Wanted: the propeller for the two anticlockwise rotors (seen from above) of a small ducted drone, 1,000 a year plus spares.

- It turns in a duct with an 83 mm bore whose wall can give by 2 mm.
- Target thrust 5 N at 33,000 rpm, from a motor that gives 49 mN m.
- It sits on a flat seat 9 mm across. A 4.99 mm land rises 5.1 mm from the seat and centres it. An M5 thread runs from 6.7 to 14 mm above the seat.
- A flanged lock nut, 6.8 mm high with an 11.2 mm flange, clamps it and should have its full height on the thread.
- It will strike twigs and walls. It should bend before it shatters.
- Copies must be alike enough to run smoothly without trimming.

Thin twisted blades that must all weigh the same call for a mould, even at 1,000 a year. Polycarbonate takes a knock without shattering.

The diameter is 78 mm, 2.5 mm clear of the duct. Three blades, up to 16 mm in chord, lean about 22° over most of their length, which near the tip is a pitch of some 80 mm. Outboard they stay about 1 mm thick so that the mould fills, then taper to a 0.3 mm trailing edge.

The roots are about 2.5 mm thick. A blade of 0.6 g with its centre at 20 mm pulls with about 140 N at 33,000 rpm, near 10 MPa over the root's 14 mm². Bending and the corner add to this, hence the 0.8 mm fillet.

The hub is 7.2 mm high: it covers the start of the thread and leaves 6.8 mm for the nut. At 10.6 mm across it covers the seat. The gate is in the bore, which is then reamed to 5 mm. That removes the gate's mark and centres the propeller. Thrust is to be tested.

The part in CadQuery (millimetres):

```python
"""Propeller CCW."""

import math
import cadquery as cq

PROP_D, HUB_D, HUB_H, HUB_BORE, BLADES, CAMBER, ROOT_R = 78, 10.6, 7.2, 5, 3, 0.05, 0.8
BLADE = [(2.8, 2, 4.3, -2.6, 2.4, 3, 1.6), (7.5, 6.4, 5.4, -2.1, 1.5, 2.8, 1), (12, 11.2, 6.4, -1.2, 0.8, 2.2, 0.6), (17, 14.2, 6.6, -0.9, 0.6, 1.8, 0.4),
         (22.5, 12.2, 6.2, -1.4, 0.6, 1.3, 0.35), (28.5, 8.6, 5.3, -2.5, 0.6, 1.1, 0.3), (34, 6, 4.4, -3.8, 0.6, 1, 0.3), (39.5, 4.2, 3.6, -5.3, 0.6, 1, 0.3)]
AFT_T, AFT_TAPER = 1.3, 1  # the section stays a millimetre thick, so that it fills, until it tapers to the trailing edge


def blade_point(row, angle):
    """A point of a blade's aerofoil, by its angle from the leading edge over the back; the nose is round and the trailing edge fine."""
    x, lead_y, lead_z, trail_y, trail_z, thick, tail = row
    chord, u, rise = cq.Vector(0, lead_y - trail_y, lead_z - trail_z), (1 + math.cos(math.radians(angle))) / 2, math.sin(math.radians(angle))
    aft = tail + max(AFT_T - tail, 0) * math.tanh(u * chord.Length / AFT_TAPER)
    upright = 1.3 * thick * chord.Length / chord.y * u * rise + aft * (1 - u) ** 2 * math.tanh(4 * rise)
    return cq.Vector(x, trail_y, trail_z) + chord * u + cq.Vector(0, 0, CAMBER * chord.y * rise ** 2 + upright / 2)


def blade_section(row):
    points = [blade_point(row, a - 90) for a in range(0, 360, 15)]
    return cq.Wire.assembleEdges([cq.Edge.makeSpline(points, periodic=True, parameters=list(range(25)))])


tip = cq.Workplane("XY").cylinder(3 * HUB_H, PROP_D / 2).rotate((0, 0, 0), (0, 0, 1), 180)
blade = cq.Workplane(obj=cq.Solid.makeLoft([blade_section(row) for row in BLADE])).intersect(tip)

propeller = cq.Workplane(obj=cq.Solid.makeCone(HUB_D / 2, HUB_D / 2 - 0.1, HUB_H)).rotate((0, 0, 0), (0, 0, 1), 75)
for i in range(BLADES):
    propeller = propeller.union(blade.rotate((0, 0, 0), (0, 0, 1), i * 360 / BLADES))

roots = propeller.faces("%CONE").val().innerWires()
propeller = propeller.newObject([e for root in roots for e in root.Edges()]).fillet(ROOT_R)
propeller = propeller.faces(">Z").workplane(origin=(0, 0, 0)).hole(HUB_BORE)  # a push fit on an M5 propeller shaft

result = propeller
```
